Hold a 240 × 118 mm polyester panel overlay on a machine's aluminium front plate, and keep splashes out of the plate's openings, without touching any key, display or lamp. From the panel's centre, in mm, these fill x 45 to 103, y −26 to 47 (13 mm key holes at 15 pitch); x −31 to 103.5, y −49 to −32; x −102 to −89, y 6.5 to 19.5; x −99.5 to 28.25, y 30.75 to 38.25; x −51.5 to 26.5, y 11 to 14; and x −54.5 to 28.5, y −13.25 to −5.75. Layers register within 0.25, strips under 3 wide cannot be handled, thickness adds to key travel, and the overlay's holes run through flush: 4 on 226 × 104, and 19.6 at (−87,−36.5), notched 2.5 wide to 13.5 left of centre, and at (−50.5,−36.5), with a 1.5 nick on the lower left rim; 150 a year, without dies.

Acrylic transfer tape bonds polyester to aluminium with no carrier film, and at 0.05 mm it adds little to the key travel. It is too soft to handle alone, so it is laser cut on its own liner, which also avoids a die.

Tape between the keypad's holes could be only 15 − 13 = 2 mm wide, under the 3 mm limit, so the whole keypad shares one opening of 62 × 74.5 mm. The six areas end up in five openings, because the single key and the upper displays share an L-shaped one. Every opening clears its keys and lights by 0.5 mm or more, twice the register error.

What remains is one connected web. Its narrowest strip, between the keypad and the key row below, is 4.5 mm. An unbroken border, 8 mm wide at the bottom edge and more elsewhere, surrounds the openings against splashes, and adhesive rings every screw and switch hole.

The model, in FreeCAD:

```python
"""Mounting adhesive. Holds and seals the overlay on the machine's front plate."""

import math

import FreeCAD as App
import Part
from FreeCAD import Vector

WIDTH, HEIGHT = 240, 118
ADHESIVE_T = 0.05  # 2 mil transfer tape, 3M 467
SCREW_D, SCREW_INSET = 4, 7  # clearance for No. 6 or M3 panel screws
SWITCH_D, SWITCH_Y = 19.6, -36.5  # passes a 3/4 inch (19.05) bush with the overlay laid 0.25 off
SWITCH_X, LOCK_X = -87, -50.5
NOTCH_W, NOTCH_REACH = 2.5, 13.5  # for the left switch's locating lug
NICK_D, NICK_ANGLE = 1.5, 225  # on the rim of the key switch's hole
KEYS_RIGHT, DISPLAYS_LEFT, DISPLAYS_RIGHT = 105.5, -57, 30
SELECT_LEFT, READOUTS_TOP = -103.5, 46.5
OPENINGS = {
    "keypad": (43.5, KEYS_RIGHT, -26.5, 48),
    "round keys": (-33, KEYS_RIGHT, -51, -31),
    "select key": (SELECT_LEFT, -87.5, 6, READOUTS_TOP),
    "readouts": (SELECT_LEFT, DISPLAYS_RIGHT, 25, READOUTS_TOP),
    "deviation lamps": (DISPLAYS_LEFT, DISPLAYS_RIGHT, 10, 17),
    "diagnostic": (DISPLAYS_LEFT, DISPLAYS_RIGHT, -20, 2.5),
}


def notched_hole():
    """The left switch's hole, with the notch on its left side."""
    radius, half = SWITCH_D / 2, NOTCH_W / 2
    mouth_x = SWITCH_X - math.sqrt(radius**2 - half**2)
    end_x = SWITCH_X - NOTCH_REACH + half
    low, high = SWITCH_Y - half, SWITCH_Y + half
    rim = Part.Arc(
        Vector(mouth_x, low, 0), Vector(SWITCH_X + radius, SWITCH_Y, 0), Vector(mouth_x, high, 0)
    )
    top = Part.LineSegment(Vector(mouth_x, high, 0), Vector(end_x, high, 0))
    end = Part.Arc(
        Vector(end_x, high, 0), Vector(end_x - half, SWITCH_Y, 0), Vector(end_x, low, 0)
    )
    bottom = Part.LineSegment(Vector(end_x, low, 0), Vector(mouth_x, low, 0))
    return Part.Face(Part.Wire([c.toShape() for c in (rim, top, end, bottom)]))


def nicked_hole():
    """The key switch's hole, with the round nick on its rim."""
    radius = SWITCH_D / 2
    angle = math.radians(NICK_ANGLE)
    half = 2 * math.asin(NICK_D / 2 / SWITCH_D)  # from the nick's centre to where it meets the rim

    def point(r, a):
        return Vector(LOCK_X + r * math.cos(a), SWITCH_Y + r * math.sin(a), 0)

    start, end = point(radius, angle + half), point(radius, angle - half)
    rim = Part.Arc(start, point(radius, angle + math.pi), end)
    nick = Part.Arc(end, point(radius + NICK_D / 2, angle), start)
    return Part.Face(Part.Wire([rim.toShape(), nick.toShape()]))


def panel_outline():
    """The outline, screw holes and switch cut-outs that all layers share."""
    outline = Part.makePlane(WIDTH, HEIGHT, Vector(-WIDTH / 2, -HEIGHT / 2, 0))
    screw_x, screw_y = WIDTH / 2 - SCREW_INSET, HEIGHT / 2 - SCREW_INSET
    for x in (-screw_x, screw_x):
        for y in (-screw_y, screw_y):
            circle = Part.makeCircle(SCREW_D / 2, Vector(x, y, 0))
            outline = outline.cut(Part.Face(Part.Wire([circle])))
    return outline.cut(notched_hole()).cut(nicked_hole())


def tape_outline():
    """The web of transfer tape: one shape for the adhesive and its liner."""
    web = panel_outline()
    for left, right, bottom, top in OPENINGS.values():
        web = web.cut(Part.makePlane(right - left, top - bottom, Vector(left, bottom, 0)))
    return web


adhesive = tape_outline().extrude(Vector(0, 0, ADHESIVE_T)).removeSplitter()

result = adhesive
Part.show(result)
```
